- What it does: carries a spinning shaft in front of a handheld meter, and is screwed on and off with the fingers.
- Datum: the face where it stops on the meter's nose, z = 0, outward positive; mm.
- Nose ring: bore 18.3, open to z = -9.5; its mouth flares from 18.4 at z = -0.4 to 18.8 at z = 0. Inside is one ridge of 0.9 turn, right hand, 2.5 pitch, 16.7 across its crest, 0.77 wide there, with 30° flanks; it climbs from about z = -5.9 to -3.6.
- Bearing sleeve, to be held rigidly: 14.4 across at its inner end, z = 1.2, growing to 14.9; then a cap 18 across and 1.6 thick, which ends at z = 22.4.
- A rotor 12.6 across spins between z = -8.1 and -1.3, and light must reach it from the nose.
- Loads: 10 N sideways at z = 46.8; 30 N along the shaft, toward the meter; 0.5 N·m from the fingers.
- It must enter a gap 40 wide.
- Yearly need: 20,000.

A hollow ABS moulding does this, with two slides forming the thread and the other surfaces pulling along the axis.

The spigot is 9 mm long and 18 mm across, with a groove 0.8 mm deep. The groove makes about 2.7 turns and leaves through the chamfered end, where the ring's ridge enters. Inside, a bore of 13.6 to 13.8 mm clears the rotor by at least 0.5 mm all round and still leaves about 1.3 mm of wall behind the groove.

The sleeve is held at both ends: in a 14.6 mm seat with a stop at z = 1.2, and at its cap in an 18.2 mm mouth. Bonded 20 mm apart, these seats resist the tipping load. The stop is a ledge 0.5 mm wide, of which the sleeve covers 0.4 mm, about 17.6 mm² in all, so the 30 N push along the shaft presses on it with 1.7 MPa, which ABS bears easily. Between them the body is cored out, which avoids a thick section.

Outside, the body tapers from 23.7 to 21.8 mm. Six flutes give the fingers a hold. They are about 0.55 mm deep near the shoulder and fade out toward the small end, so the tool slides straight off. The shoulder rests on the nose and takes the tightening.

The model, in FreeCAD:

```python
"""Adapter body."""

from math import radians, sin, tan

import FreeCAD as App
import Part
from FreeCAD import Vector

PLAY = 0.1
BOND = 0.2
RIB_DRAFT = 0.6
THREAD, THREAD_ROOT, PITCH, FLANK, THREAD_PLAY = 18, 16.4, 2.5, tan(radians(30)), 0.3  # moulded on both pieces
THREAD_END, THREAD_TURNS, THREAD_GROOVE = -3, 3, 0.9  # the adapter's groove: its end under the shoulder, its width at the root
ADAPTER_Z, ADAPTER_H, ADAPTER_D, ADAPTER_R = 160.3, 22.4, (23.7, 21.8), 0.7
FLUTES, FLUTE_R, FLUTE_CIRCLE, FLUTE_Z = 6, 2.5, 13.65, 3.6
SPIGOT, SPIGOT_R = 9, 0.4
SLEEVE_Z = 161.5
SLEEVE_D = 14.4
CAP_D = 18
ROTOR_D = 12.6


def helical(corners, lead, turns):
    """A section with these corners (radius, height), swept up a right-hand helix from the +x side."""
    helix = Part.makeHelix(lead, lead * turns, corners[0][0])
    section = Part.makePolygon([Vector(r, 0, z) for r, z in corners + corners[:1]])
    return Part.Wire(helix).makePipeShell([section], True, True)


def on_thread(turn):
    """The place so many turns up the thread from the end of the adapter's groove."""
    return App.Placement(Vector(0, 0, THREAD_END + turn * PITCH), App.Rotation(Vector(0, 0, 1), 90 + 360 * turn))


def thread(turns, play=0):
    """The adapter's groove or, with play, the ring's ridge, which bears on the groove's lower flank."""
    root, inner, outer, width = THREAD_ROOT / 2, play / 2, (THREAD - THREAD_ROOT) / 2 + THREAD_PLAY, THREAD_GROOVE - play
    return helical([(root + inner, -inner * FLANK), (root + outer, -outer * FLANK),
                    (root + outer, width + outer * FLANK), (root + inner, width + inner * FLANK)], PITCH, turns)


def turned(*profile):
    """A solid of revolution from corners: diameter, height and, if it is rounded, radius."""
    points = [Vector(d / 2, 0, z) for d, z, *_ in profile]
    corners = []
    for i, point in enumerate(points):
        if len(profile[i]) == 3:
            radius = profile[i][2]
            back = (points[i - 1] - point).normalize()
            ahead = (points[(i + 1) % len(points)] - point).normalize()
            half = back.getAngle(ahead) / 2
            inward = (back + ahead).normalize()
            corners.append((point + back * (radius / tan(half)),
                            point + inward * (radius / sin(half) - radius),
                            point + ahead * (radius / tan(half))))
        else:
            corners.append((point,))
    edges = []
    for i, corner in enumerate(corners):
        edges.append(Part.LineSegment(corners[i - 1][-1], corner[0]).toShape())
        if len(corner) == 3:
            edges.append(Part.Arc(*corner).toShape())
    return Part.Face(Part.Wire(edges)).revolve(Vector(0, 0, 0), Vector(0, 0, 1), 360)


bore, seat, floor, groove = ROTOR_D + 1, SLEEVE_Z - ADAPTER_Z, 2.4, thread(1)
spigot = [(THREAD_ROOT - 2 * PLAY, -SPIGOT), (THREAD, 1 - SPIGOT), (THREAD, 0, SPIGOT_R)]
flute = (
    Part.makeCylinder(FLUTE_R, ADAPTER_H)
    .fuse(Part.makeSphere(FLUTE_R))
    .removeSplitter()
    .rotated(Vector(0, 0, 0), Vector(0, 1, 0), -RIB_DRAFT)
    .translated(Vector(FLUTE_CIRCLE, 0, FLUTE_Z))
)
body = turned((bore + 2 * PLAY, -SPIGOT), *spigot, (ADAPTER_D[0], 0), (ADAPTER_D[1], ADAPTER_H, ADAPTER_R), (CAP_D + BOND, ADAPTER_H),
              (CAP_D - 0.3, floor, 0.6), (SLEEVE_D + BOND, floor), (SLEEVE_D + BOND, seat), (bore, seat))
for i in range(FLUTES):
    body = body.cut(flute.rotated(Vector(0, 0, 0), Vector(0, 0, 1), i * 360 / FLUTES))
for turn in range(-THREAD_TURNS, 0):
    groove.Placement = on_thread(turn)
    body = body.cut(groove)

result = body
Part.show(result)
```
